Under a chiller's stainless steel tank, coolant falls to the pump through this short connection. It must be joined to the tank for good, without a seal, and take a hose at its lower end.

Measure down from the inside of the tank's floor. The floor is 1 mm thick with a 13.2 mm hole. Below it come 20 mm of foam with a 15 mm hole and a 1.5 mm steel shelf with a 19 mm hole. The hose has 11 bore and 17 outside. It needs 18 mm of grip and a clip 7 wide, so its end should stay at least 10 below the shelf. From above, a strainer drops in with a stem 9.6 across and 10 long.

The tank must drain fully, so nothing may stand above the floor. Liquid: water and glycol, -15 to 25 °C, under 0.1 bar. 2,000 a year.

The stack above the hose sets the length: 1 mm of floor, 20 of foam, 1.5 of shelf, 11.5 free to reach the clip and 18 under the hose. That makes 52 mm. The upper end lies flush with the floor's inside, so it holds no liquid back.

Stainless 304 tube, 13 × 1.5 mm, welds straight to the tank. It fills the 13.2 mm hole and has a 10 mm bore, which takes the strainer's stem with 0.2 mm round it.

The piece is sawn off, and the lathe then cuts the lower 18 mm. Two barbs keep the tube's full 13 mm, and the neck behind them comes down to 12, so no metal has to be added. A 1 mm wall remains there, ample for under 0.1 bar. The tip tapers to 11.4 mm to start the 11 mm hose.

CAD program (CadQuery, mm):

```python
"""Outlet. The origin is at its lower tip and z points up; the inside of the tank's floor is at z = 52."""

import cadquery as cq

SPIGOT_TUBE, SPIGOT_D, HOSE_LAP = (13, 1.5), 12, 18  # the tube is turned down between its barbs
OUTLET_L = 52


def barbed(d, tip):
    """The profile of a hose tail that points down, from its tip upward: two barbs 0.5 high."""
    return [(d / 2 + r, tip + z) for r, z in ((-0.3, 0), (0.5, 5), (0.5, 5.5), (0, 5.5), (0, 6.5), (0.5, 10), (0.5, 10.5), (0, 10.5))]


d, wall = SPIGOT_TUBE
bore = d - 2 * wall
profile = [
    (bore / 2, 0),
    *barbed(SPIGOT_D, 0),
    (SPIGOT_D / 2, HOSE_LAP),
    (d / 2, HOSE_LAP),
    (d / 2, OUTLET_L),
    (bore / 2, OUTLET_L),
]
outlet = cq.Workplane("XZ").polyline(profile).close().revolve(360, (0, 0, 0), (0, 1, 0))

result = outlet
```
